Rubbing ball joints in a wiper linkage sit in spray and road salt. This part closes the gap under each one.

- Below: a steel collar 15 mm across and 1.5 mm high on a flat plate, which is the datum. The part stays on the collar.
- Above: the flat underside of a plastic socket, 6.5 mm above the datum. It offers a running ring from 16.7 to 19.6 mm across.
- Between them stands a 9 mm steel neck.
- The socket swings or turns fully against the plate at each wipe, while the part stays still, so drag must be low.
- It must keep grease in and water out for 1.5 million wipes at -30 to +80 °C.
- Fitted by hand before the socket is snapped on; 600,000 a year.

The part has to grip at one end and slide at the other. Chloroprene rubber (CR) stands both grease and weather.

The foot's bore is 14.25, which is 5 % under the collar, so it stays put by its own stretch. The foot is 1.5 high, like the collar.

From there a wall of about 1.2 bulges outward to about 20 across and turns in again to the lip. Free, the part is 7.2 high in a space of 6.5, so the socket squeezes it by 0.7. The bowed wall takes this by bending, which keeps the lip's pressure and drag low and follows wear. The lip runs from 17 to 19.4 across, inside the socket's flat ring.

The shape is a plain body of revolution with a small undercut, which strips off the core of a compression mould.

The model, in FreeCAD:

```python
"""Boot."""

import FreeCAD as App
import Part
from FreeCAD import Vector

BALL_H = 10
COLLAR_D = 15
COLLAR_H = 1.5
SOCKET_D = 20
SOCKET_H = 3.5

seat = COLLAR_D
room = BALL_H - SOCKET_H

bore, foot, lip, wall, h = 0.95 * seat / 2, seat / 2 + 1.8, SOCKET_D / 2 - 0.3, 1.2, room + 0.7
bulge = foot + 0.7


def circles(shape, radius):
    return [e for e in shape.Edges
            if isinstance(e.Curve, Part.Circle) and abs(e.Curve.Radius - radius) < 1e-3]


# An outline of (radius, z), revolved about z
outline = [
    (bore, 0), (foot, 0), (foot, COLLAR_H), (bulge, h / 2), (lip, h), (lip - wall, h),
    (bulge - wall, h / 2), (foot - wall, COLLAR_H), (bore, COLLAR_H), (bore, 0),
]
profile = Part.Face(Part.makePolygon([Vector(r, 0, z) for r, z in outline]))
result = profile.revolve(Vector(0, 0, 0), Vector(0, 0, 1), 360)

# Round the bulge, outside and inside
result = result.makeFillet(2, circles(result, bulge))
result = result.makeFillet(1, circles(result, bulge - wall))

Part.show(result)
```
